On a tow tractor's driven wheels, the half shaft's splined end comes through a drive flange and lies level with its outer face. Something must close that end and keep the shaft from wandering out.

- Drive flange: flat face, 160 mm across.
- Eight M12 bolts of class 10.9 on a 136 mm circle hold flange to hub. Their heads, 18 mm across flats, will sit on your part. Each is drawn up to 59 kN, and this clamping shares the wheel's torque with dowels, so it must not relax.
- The shaft has an M8 thread in its centre, for a bolt of 13 mm across flats.
- The axle's oil stands about 100 mm above the wheel's centre and comes through the splines to this face. It must not get out.
- Exposed to water, salt and kerbs. The wheel nuts' sockets must pass outside 160 mm.
- 300 a year.

The bolts are there anyway, so the cover is a plain 160 mm disc under their heads. The M8 bolt in its middle, through a 9 mm hole, ties the shaft to it.

The difficulty is pressure. Between a 13 mm hole and the head's 16.6 mm bearing face lie 84 mm², and 59 kN make about 700 MPa there. Mild steel would creep and the bolts would lose their grip, so I take S355. I also keep the holes at 13 mm, the fine clearance, because every tenth more costs bearing area.

Four millimetres are enough to hold a shaft that pushes outward only lightly, and add little to the length of the bolts. The disc is laser-cut and painted against salt, but the clamped faces are masked: paint under a tight bolt flows and slackens it.

Bare steel on steel doesn't hold oil, and the 9 mm hole is a way out too. So the cover goes on with a thin film of anaerobic flange sealant over its whole inner face, and more under the M8 bolt's head. The film is squeezed out until metal meets metal, so the M12 bolts keep their grip.

CAD program (CadQuery, mm):

```python
"""Hub cover."""

import cadquery as cq

CLEARANCE = {3: 3.4, 6: 6.6, 8: 9, 10: 11, 12: 13.5, 16: 17.5, 20: 22}
HUB_D = 160
HUB_CIRCLE = 136
HUB_COVER_T = 4
HUB_COVER_HOLE = 13


def make_hub_cover():
    return (
        cq.Workplane("XY")
        .circle(HUB_D / 2)
        .circle(CLEARANCE[8] / 2)
        .polarArray(HUB_CIRCLE / 2, 0, 360, 8)
        .circle(HUB_COVER_HOLE / 2)
        .extrude(HUB_COVER_T)
    )


result = make_hub_cover()
```
